Background: the root of a robot finger swings sideways on a worm drive. This part carries that drive and joins it to the finger's main frame. 80 a year.

Datum: the swing axis, at the wheel's middle. "Ahead" is toward the fingertip, "aside" is toward the worm (mm).
- Worm axis 6.3 aside, running ahead. Gearmotor 8 x 15, front face 4.2 ahead; a 6 mm guide in front of it; then the 5.4 worm; then a plug with a 4 mm pilot.
- Wheel 8.83 in diameter, 4.5 long, on a pin in two 6 mm bushes.
- Frame, lower face: flat, 7.2 below; M1.6 screws 22 and 26.5 ahead, 4.3 aside.
- Frame, upper face: hollow cylinder of 8.05 diameter, its axis 2.8 above and 2.5 aside, beginning 8.2 ahead; M1.6 screws 10 and 16.8 ahead, 2.8 aside.
- Frame's circuit board: over the lower lap from 24.5 ahead, its underside 3 below; leave 2 under it for its parts.
- Finger's root: two ears hold the pin, 4.9 to 6.3 above and below, 3.2 in radius. The swing is 25 degrees each way. A beak on the lower ear must meet this part at 26.5 degrees away from the worm; its flank then lies 3.2 aside and ends 5.5 ahead.
- Load: 15 N up or down, 98 ahead; 0.40 N m about the axis.

The two frame faces lie 14 mm apart, so I use both: the 15 N load, 1.47 N m at the axis, becomes a pair of 105 N forces, about 52 N on each screw. A single lap would have to take the whole moment in bending.

The lower lap is a tail 2.4 mm thick, and 2.2 mm from 19.7 ahead on, to make room for the parts on the frame's board; there the M1.6 screws hold by nearly six turns. The upper one is a saddle, 5 mm wide and rounded to the frame's hollow, with a shoulder against which the frame ends.

The bores for motor, worm and plug step down from 8.05 to 6, 5.8 and 4 mm. All can therefore be cut from the motor's end in one set-up and stay in line. The wall round the motor is just under 0.8 mm, so the piece is milled from 7075-T6 for strength. Two cheeks, 1.9 mm thick and 4.6 mm apart, hold the bushes and leave the wheel 0.05 mm a side.

The model, in build123d:

```python
"""Spread housing. The origin is the wheel's middle, on the swing axis y; -x is ahead, z is aside, toward the worm, and -y is up.
The frame's keel lies under the tail, and its tongue over the saddle."""

import math
from types import SimpleNamespace
from build123d import *

FINGER_RANGES = ((-15, 90), (-25, 25), (-25, 90), (-25, 90))  # bend, spread, middle joint, end joint
OVERRUN = 1.5  # degrees from the end of a range to its metal stop
SPREAD_Y = 2.5
SPREAD_Z = 3.5
FIRST = 44
LINK = 15
MODULE = 0.4
LEAD_ANGLE = 5
WORM_ROOT = 3.6
WORM_LENGTH = 5
GUIDE_D = 6
WORM_ROOM = 5.8
PLUG_PILOT = 4
WHEEL_HUB = 2.25
FINGER_PIN = SimpleNamespace(name="Finger pin", d=3, flat=1.1, key=WHEEL_HUB, pilot=2.02, bushes=("Pivot bush", "Small bush"))
BUSH_D = 6
BUSH_W = 2.5
FLANGE_W = 0.6
CORNER, LEAD_IN, WALL = 1.5, 0.3, 0.8
SMALL = SimpleNamespace(teeth=20, centres=6.3, face=4.2, motor=8, land=1.25, hub=5, magnet=7, pin=FINGER_PIN, wheel="Finger wheel", guide="Short guide", plug="Short plug", ring="Finger magnet")
MOTOR_SEAT, BOND = 13, 0.05  # length and play of the bonded seat
CHEEK_R, SLOT = 4, 2.3
HEAD = SLOT + BUSH_W - FLANGE_W
TUBE, TUBE_ROUND = SMALL.motor / 2 + WALL, 4
TUBE_END, NOSE = SMALL.face + MOTOR_SEAT, SMALL.face + WALL
ROOF, SEAT = SMALL.centres + TUBE, SMALL.centres - TUBE
EAR_R = 3.2
CHIN = 2.5
TONGUE_Z = 9
STOP_OUT, STOP_L, BEAK = 5.9, 2.2, 5.5  # two sizes of lugs that this part lacks; the beak of the root's ear, which meets the tail
TAIL_T, TAIL_END, TAIL_HOLES, TAIL_Z = 2.4, 28.8, (22, 26.5), 4.3  # the spread housing's lap on the first frame's keel
SADDLE_X, SADDLE_STOP, SADDLE_W = 7, 8.2, 2.5  # its saddle under the frame's tongue begins with a shoulder, against which the tongue ends
TONGUE_Y = 0.3
TONGUE_THREAD = 2.75
KEEL_TOP = SPREAD_Z - TUBE - TAIL_T
KEEL_BOTTOM = KEEL_TOP - 2
TAIL_EDGE = 0.2
SCREW_D = 1.6
FIRST_SKIN = ((-3, 9.9, -8.5, 12.8, 3.2), (8, 9.9, -8.8, 12.7, 3.1), (20, 9.9, -9.2, 12.6, 2.9), (33, 9.9, -9.1, 12.5, 2.6), (46, 9.6, -8.5, 12.1, 2.4))
FIRST_LINK = SimpleNamespace(name="First", length=FIRST, skin=FIRST_SKIN, keel=30, tongue=FIRST - SADDLE_STOP, patch=29.5, screw=(-12.5, 0), side=-1, hook=(5.1, 7.6),
                             housing="Spread housing", motor="Short motor", laps=TAIL_HOLES, ties=(10, 16.8), saddle=TUBE_END + CORNER + LEAD_IN, spread_z=SPREAD_Z)
FILM_T = 0.2
SIDE = Plane.XZ
BELOW = (Align.CENTER, Align.CENTER, Align.MAX)


def outline(*corners):
    """A polygon; a third number rounds its corner."""
    with BuildSketch() as sketch:
        Polygon(*[c[:2] for c in corners], align=None)
        for x, y, radius in (c for c in corners if len(c) == 3):
            fillet(sketch.vertices().sort_by_distance((x, y, 0))[0], radius)
    face = sketch.face()
    return face if face.normal_at().Z > 0 else -face


def panel(x0, x1, y0, y1, radius=None):
    return outline(*[(x, y, radius) if radius else (x, y) for x, y in ((x0, y0), (x1, y0), (x1, y1), (x0, y1))])


def discs(d, *centres):
    with BuildSketch() as sketch:
        with Locations(*centres or [(0, 0)]):
            Circle(d / 2)
    return sketch.sketch


def lever(r0, end, r1):
    """Two circles, the first at the origin, joined by their tangents."""
    way, open_by = math.atan2(end[1], end[0]), math.acos((r0 - r1) / math.hypot(*end))
    touch = lambda c, r, s: (c[0] + r * math.cos(way + s * open_by), c[1] + r * math.sin(way + s * open_by))
    with BuildSketch() as sketch:
        add(outline(touch((0, 0), r0, -1), touch(end, r1, -1), touch(end, r1, 1), touch((0, 0), r0, 1)))
        add(discs(2 * r0))
        add(discs(2 * r1, end))
    return sketch.sketch


def pad(sketch, plane, start, end, mode=Mode.ADD):
    """Extrudes a sketch between two offsets of a plane."""
    return extrude(plane.offset(start) * sketch, amount=end - start, dir=plane.z_dir, mode=mode)


def pocket(sketch, plane, start, end):
    pad(sketch, plane, start, end, Mode.SUBTRACT)


def lead_in(at, out, d, size=LEAD_IN):
    with Locations(Plane(at, z_dir=out)):
        Cone(d / 2, d / 2 + size, size, align=BELOW, mode=Mode.SUBTRACT)


def bush_seats(x, half_width):
    pocket(discs(BUSH_D, (x, 0)), SIDE, -half_width, half_width)
    for side in (-1, 1):
        lead_in((x, side * half_width, 0), (0, side, 0), BUSH_D)


def plug_shoulder(size):
    return size.face - size.land + FLANGE_W


def worm_seats(size, z):
    """The stepped bore for a motor, its guide, the worm and the plug."""
    for d, end in ((size.motor + BOND, -size.face), (GUIDE_D, WORM_LENGTH / 2), (WORM_ROOM, plug_shoulder(size)), (PLUG_PILOT, LINK)):
        pocket(discs(d, (0, z)), Plane.YZ, -FIRST, end)


PITCHES = {1.6: 0.35, 2: 0.4, 2.5: 0.45, 3: 0.5}


def tapped(at, out, d, depth):
    """A blind thread; its core hole goes two pitches further and ends in the drill's point."""
    core, floor = (d - PITCHES[d]) / 2, depth + 2 * PITCHES[d]
    with BuildPart(mode=Mode.PRIVATE) as hole:
        revolve(SIDE * outline((0, 0), (d / 2, 0), (d / 2, -depth), (core, -depth), (core, -floor), (0, -floor - core * math.tan(math.radians(20)))), Axis.Z)
    add(Plane(at, z_dir=out) * hole.part, mode=Mode.SUBTRACT)


def pitch_radius(size):
    return MODULE * size.teeth / math.cos(math.radians(LEAD_ANGLE)) / 2


def wheel_slot(end, play=0.0):
    return panel(play - pitch_radius(SMALL) - 2 * MODULE, end, play - SLOT, SLOT - play, CORNER)


def stop_lugs():
    """Lugs for drives that have a keel; not used here."""
    back, on = (math.radians(a) for a in (OVERRUN - FINGER_RANGES[2][0], FINGER_RANGES[2][1] + OVERRUN))
    over = lambda x: (x, (EAR_R + x * math.sin(back)) / math.cos(back))
    under = lambda z: (-(EAR_R + z * math.cos(on)) / math.sin(on), z)
    top, rear = ROOF - TUBE_ROUND, -EAR_R - STOP_L
    return [outline(over(NOSE - STOP_L), over(NOSE), (NOSE, top), (NOSE - STOP_L, top)), outline(under(KEEL_BOTTOM), under(KEEL_TOP), (rear, KEEL_TOP), (rear, KEEL_BOTTOM))]


def gear_head(keel=None, tongue=None):
    """The body that all small drives share: a motor tube along -x, and two cheeks round the joint's axis, which is y."""
    with BuildSketch() as profile:
        add(outline((-TUBE_END, 0), (CHEEK_R, 0), (NOSE, CHIN), (NOSE, ROOF), (-TUBE_END, ROOF)))
        add(panel(0, NOSE, SMALL.centres, ROOF) - discs(2 * ROOF), mode=Mode.SUBTRACT)
        if keel:  # these cheeks stand out beyond the wheel's teeth
            add(panel(-keel, 0, KEEL_BOTTOM, 0))
            Circle(-KEEL_BOTTOM)
        if tongue:
            add(outline((-tongue, ROOF), (-tongue, TONGUE_Z), (-TUBE_END, TONGUE_Z, CORNER), (-TUBE_END, SEAT), (-NOSE, SEAT), (-NOSE, ROOF)))
        add(panel(-FIRST, -CHEEK_R, KEEL_TOP, SEAT, CORNER), mode=Mode.SUBTRACT)
        Circle(CHEEK_R)
    with BuildPart() as head:
        pad(profile.sketch, SIDE, -TUBE, TUBE)
        pad(outline((-TUBE, KEEL_BOTTOM), (TUBE, KEEL_BOTTOM), (TUBE, ROOF, TUBE_ROUND), (-TUBE, ROOF, TUBE_ROUND)), Plane.YZ, -FIRST, ROOF, Mode.INTERSECT)
        relief = outline((-FIRST, KEEL_BOTTOM), (ROOF, KEEL_BOTTOM), (ROOF, ROOF), (WALL - SMALL.face, ROOF), (WALL - SMALL.face, SEAT), (-FIRST, SEAT))
        for side in (-1, 1):
            pocket(relief, SIDE, side * HEAD, side * TUBE)
            for lug in stop_lugs() if keel else []:
                pad(lug, SIDE, side * HEAD, side * STOP_OUT)
        pocket(wheel_slot(2 * NOSE), Plane.XY, KEEL_BOTTOM, CHIN)
        pocket(wheel_slot(SMALL.face), Plane.XY, KEEL_BOTTOM, SMALL.centres - WORM_ROOT / 2)
        worm_seats(SMALL, SMALL.centres)
        bush_seats(0, HEAD)
    return head.part


def saddle_axis(link):
    """y of the frame's motor bore in the spread housing."""
    return link.side * (SMALL.centres - link.spread_z)


def saddle_threads(link):
    return [(-x, saddle_axis(link) + link.side * (SMALL.motor + BOND) / 2, SPREAD_Y + TONGUE_Y) for x in link.ties]


link = FIRST_LINK

end, top, root, shoulder = link.laps[-1] + TAIL_END - TAIL_HOLES[-1], ROOF - TUBE_ROUND, -BEAK - CORNER, -CHEEK_R
axis, upper_face = saddle_axis(link), link.side * (KEEL_TOP + TAIL_T - link.spread_z)
post = lambda y: panel(link.side * TUBE, y, SPREAD_Y - SADDLE_W, SPREAD_Y + SADDLE_W)
with BuildSketch() as saddle:
    add(lever((SMALL.motor + BOND) / 2, (-link.side * FIRST, 0), (SMALL.motor + BOND) / 2).moved(Pos(axis, SPREAD_Y)))
    add(post(axis + link.side * TUBE), mode=Mode.INTERSECT)
with BuildSketch() as roots:
    add(panel(-TUBE_END - CORNER, -TUBE_END, -TUBE, TUBE))
    add(panel(-FIRST, -TUBE_END, -TUBE, TUBE, CORNER), mode=Mode.SUBTRACT)
under_saddle, over_tail = roots.faces().sort_by(Axis.Y)
with BuildPart() as housing:
    add(gear_head())
    pad(outline((-end, TAIL_EDGE), (-TUBE_END - 3.5, TAIL_EDGE), (-TUBE_END - 1, SEAT, 3), (root, SEAT), (root, EAR_R, CORNER), (shoulder, EAR_R), (shoulder, top), (-end, top)), SIDE, -TUBE - TAIL_T, -TUBE)
    pocket(panel(-end, -TUBE_END - CORNER - 1, upper_face - link.side * FILM_T, upper_face), Plane.XY, 0, ROOF)  # room for the parts on the frame's board
    pad(saddle.sketch, Plane.YZ, -link.saddle, -SADDLE_STOP)
    pad(post(axis + link.side * TUBE), Plane.YZ, -SADDLE_STOP, -SADDLE_X)
    pad(over_tail, Plane.XY, SEAT, top)
    if link.saddle > TUBE_END:
        pad(under_saddle, Plane.XY, SEAT, SPREAD_Y + SADDLE_W)
    worm_seats(SMALL, SMALL.centres)
    pocket(discs(SCREW_D, *[(-x, TAIL_Z) for x in link.laps]), SIDE, -TUBE - TAIL_T, -TUBE)
    for mouth in saddle_threads(link):
        tapped(mouth, (0, link.side, 0), SCREW_D, TONGUE_THREAD)

result = housing.part
```
